A walking robot's thigh is two servos standing end to end with a thin plate between them. One of these pieces lies in front of the pair and one behind; together they make it a stiff limb.

Datum: z from halfway along the pair, y from its middle, x from the underside of the servo ears toward the case floor. The cases fill z ±40.9 and y ±10. Ears exist only at the outer ends. They bear on x 0 and have 4.4 mm holes, bushed for M2.5 screws, at z ±45.45, y ±5; each piece takes one hole at each end. Under the nuts goes a separate 1 mm seat, which lifts them over a bend close to the hole. The case floors, from x 23 on, must stay removable. The plate's edges will be notched to suit you.

Worst load: 1.8 N·m of bending, fore and aft or sideways, when a servo stalls. Two thighs to a robot, so 200 pieces a year.

Held by its ear screws alone, a thin strap would have to take the bending at its corners. So the web is bonded to both cases over its whole length, and the screws hold the pair while the glue cures. The web's inside lies 0.1 mm off the case for the glue line.

The webs stand 21.7 mm apart and carry 1.8 / 0.0217 = 83 N each fore and aft. Sideways they see 1,800 / (2 × 1.5 × 21.5² / 6) = 8 MPa. The glue sees about 0.1 MPa on average. The web is 21.5 mm wide and stops short of the case floor.

The material is 1.5 mm 5052, laser-cut and folded four times: a flange over each case end, and on it a tab under the ear. Flange and web meet the tab in one corner, where a round relief of 1 mm radius keeps the bends apart. The ear holes touch a bend and are drilled afterwards. The piece is symmetric end to end, so one shape serves front and back of both legs.

The part in CadQuery (millimetres):

```python
"""Thigh strap. The front strap of the left thigh: x = 0 is the ears' underside, z = 0 halfway between hip and knee."""

import cadquery as cq

SHEET = 1.5
THIN = 1  # the plate between the two servos
BEND = 2 * SHEET  # outside radius
GAP = 0.3  # between a servo case and the sheet that is folded round it
M25_CLEAR = 2.7


class STANDARD:
    length = 40.4
    width = 20
    axis = 10.1
    pitch = 49.5
    rows = (-5, 5)


SERVO_TAIL = STANDARD.length - STANDARD.axis
THIGH = 2 * SERVO_TAIL + THIN
STRAP_W, STRAP_TAB, STRAP_CORNER = 21.5, 7.6, 1.5
STRAP_RELIEF = 1  # radius of the relief between a tab's bend and the web's
BOND = 0.1  # glue line between a strap's web and the servos' sides
STRAP_SIDE, STRAP_END = STANDARD.width / 2 + BOND, THIGH / 2 + STANDARD.axis + GAP  # inside the web and the flanges
TAB_SIDE = STRAP_SIDE - SHEET


def ear_holes(servo, ends=(1, -1)):
    """Ear holes in the servo's own x and y; end 1 is the output's end."""
    return [(servo.axis - servo.length / 2 + end * servo.pitch / 2, y) for end in ends for y in servo.rows]


drilled = True

root, shoulder = BEND + STRAP_RELIEF, STRAP_END - SHEET

# web, and the flange over the case's end
web = (
    cq.Workplane("YZ", origin=(root, 0, 0))
    .moveTo(-STRAP_SIDE, 0)
    .lineTo(-STRAP_SIDE, shoulder)
    .tangentArcPoint((-TAB_SIDE, STRAP_END), relative=False)
    .lineTo(-GAP, STRAP_END)
    .lineTo(-GAP, STRAP_END + SHEET)
    .lineTo(-TAB_SIDE, STRAP_END + SHEET)
    .tangentArcPoint((-STRAP_SIDE - SHEET, shoulder), relative=False)
    .lineTo(-STRAP_SIDE - SHEET, 0)
    .close()
    .extrude(STRAP_W - root)
)

# the web's side of the relief
side = cq.Workplane("XZ", origin=(0, -STRAP_SIDE, 0))
web_side = (
    side.center(root / 2, shoulder / 2)
    .rect(root, shoulder)
    .extrude(SHEET)
    .cut(side.center(0, shoulder).slot2D(2 * root, 2 * STRAP_RELIEF).extrude(SHEET))
)

# ear tab
tab = (
    cq.Workplane("XZ", origin=(0, -GAP, 0))
    .moveTo(0, STRAP_END + STRAP_TAB)
    .lineTo(0, STRAP_END + BEND)
    .tangentArcPoint((BEND, STRAP_END), relative=False)
    .lineTo(STRAP_W, STRAP_END)
    .lineTo(STRAP_W, STRAP_END + SHEET)
    .lineTo(BEND, STRAP_END + SHEET)
    .tangentArcPoint((SHEET, STRAP_END + BEND), relative=False)
    .lineTo(SHEET, STRAP_END + STRAP_TAB)
    .close()
    .extrude(TAB_SIDE - GAP)
    .edges("|X")
    .edges(">Z")
    .fillet(STRAP_CORNER)
)

# the tab's side of the relief
tab_relief = (
    cq.Workplane("XY", origin=(0, -TAB_SIDE, STRAP_END))
    .slot2D(2 * root, 2 * STRAP_RELIEF)
    .extrude(BEND)
)
relief_end = cq.Workplane("YZ").moveTo(-TAB_SIDE, STRAP_END + BEND).circle(STRAP_RELIEF).extrude(SHEET)

strap = web.union(web_side).union(tab).cut(tab_relief).cut(relief_end)
if drilled:  # the ear hole comes after bending
    strap = strap.cut(
        cq.Workplane("YZ")
        .moveTo(STANDARD.rows[0], THIGH / 2 + ear_holes(STANDARD)[0][0])
        .circle(M25_CLEAR / 2)
        .extrude(SHEET)
    )

result = strap.mirror("XY", union=True)
```
